- Seals the joint between a blower's inlet and the duct above it in a robot vacuum cleaner.
- Datum: the blower's flat top. Its inlet is a round hole of 26 mm.
- The duct's flat underside lies 1.2 mm above, with a hole of the same size on the same axis.
- Both faces are flat and free to a diameter of 40 mm.
- The blower hangs on soft rubber mounts. The seal must not push it down hard or pass on its hum.
- It holds 1,400 Pa of suction, in clean, dry air.
- It is fitted to the duct first, then lowered with it onto the blower.
- 60,000 a year.

Soft foam suits a joint where one side trembles: it seals at a light squeeze and carries little vibration. A rubber ring would load the blower's mounts more.

The foam is 1.8 mm thick and is pressed to the 1.2 mm gap, a third of its thickness. That takes up small errors in height and tilt.

The opening is 26 mm, the same as both holes, so no edge stands in the air. With an outside of 33 mm the ring is 3.5 mm wide. This is enough for a pressure of only 1,400 Pa and stays well inside the 40 mm of flat face.

It is cut from self-adhesive sheet with a steel-rule die. The glue holds it to the duct while that is lowered into place.

The model, in OpenSCAD:

```openscad
// Eye gasket.

$fn = 96;

EYE_D = 26;

outside = EYE_D + 7;
opening = EYE_D;
thick = 1.8;
eps = 0.01;

difference() {
    cylinder(d = outside, h = thick);
    translate([0, 0, -eps])
        cylinder(d = opening, h = thick + 2 * eps);
}
```
